Holds a mains inlet in a notch in the rear wall of a router's electronics box.

- Datum: the inlet's centre on the wall's inner face; z up, y out of the box.
- Wall: notch 36 mm wide, open at the floor (z = −19), its top at z = 18. M5 slot nuts fit along z = −9 on both sides of it.
- Inlet: flange 44 × 34 mm, 3 mm thick, lying on the wall's inner face. The body behind it is 27 × 31 mm and ends 23 mm from the wall.
- A mains plug is pushed in and pulled out by hand through the notch.
- No finger may get past the inlet into the box.
- Dry indoor air, some dust.
- One per machine, one machine a year.

The flange is 8 mm wider than the notch, so the wall itself stops the inlet from being pulled out. The holder only has to take the plug's push and shut the gaps.

It is a 7 mm plate of PETG, printed flat with the pocket upward. The pocket is 3 mm deep, as thick as the flange, and 0.2 mm larger all round. It traps the flange against the wall without screws of its own. The 4 mm behind it carries the push, round a window of 27.2 × 31.2 mm for the body.

The plate is 49 mm wide and runs from the floor to z = 20, so it laps the notch by 6.5 mm at each side and 2 mm on top. Two round ears put the M5 screws at x = ±29, beyond the notch, where the slot is whole.

The part in CadQuery (millimetres):

```python
"""Inlet holder. The inlet's flange is wider than the notch: the wall takes the pull of the plug, the holder its push."""

import cadquery as cq

SIDES = (-1, 1)
CLEAR = {2: 2.2, 3: 3.4, 3.5: 4, 4: 4.5, 5: 5.5, 6: 6.6}
CELL = 20
BOARD_T = 16
SLOT_Z = [BOARD_T + CELL / 2 + CELL * k for k in range(4)]
EAR_D = 14
PORT_PLAY = 0.2
INLET_Z = 35
INLET_NOTCH = (36, 37)
INLET_BODY = (27, 31)
INLET_FLANGE = (44, 3, 34)
INLET_EAR = 29
INLET_HOLDER_T = 7

INLET_EARS = [(s * INLET_EAR, SLOT_Z[0] - INLET_Z) for s in SIDES]


def port_plate(width, thickness, ear_points, body, z, notch):
    """Shuts a notch in the rear wall from inside, with a window for a unit's body whose middle lies at height z."""
    bottom, top = BOARD_T - z, BOARD_T + notch[1] + 2 - z
    plate = (
        cq.Workplane("XZ")
        .center(0, (bottom + top) / 2)
        .rect(width, top - bottom)
        .extrude(thickness)
    )
    # Round-ended lugs that reach out to an M5 hole at each (x, z).
    (left, ear_z), (right, _) = ear_points
    ears = (
        cq.Workplane("XZ")
        .center((left + right) / 2, ear_z)
        .slot2D(right - left + EAR_D, EAR_D)
        .extrude(thickness)
    )
    holes = cq.Workplane("XZ").pushPoints(ear_points).circle(CLEAR[5] / 2).extrude(thickness)
    window = cq.Workplane("XZ").rect(body[0] + PORT_PLAY, body[1] + PORT_PLAY).extrude(thickness)
    return plate.union(ears).cut(holes).cut(window)


width, thickness, height = INLET_FLANGE
flange = (
    cq.Workplane("XZ")
    .rect(width + 2 * PORT_PLAY, height + 2 * PORT_PLAY)
    .extrude(thickness)
)
holder = port_plate(width + 5, INLET_HOLDER_T, INLET_EARS, INLET_BODY, INLET_Z, INLET_NOTCH).cut(flange)

result = holder
```
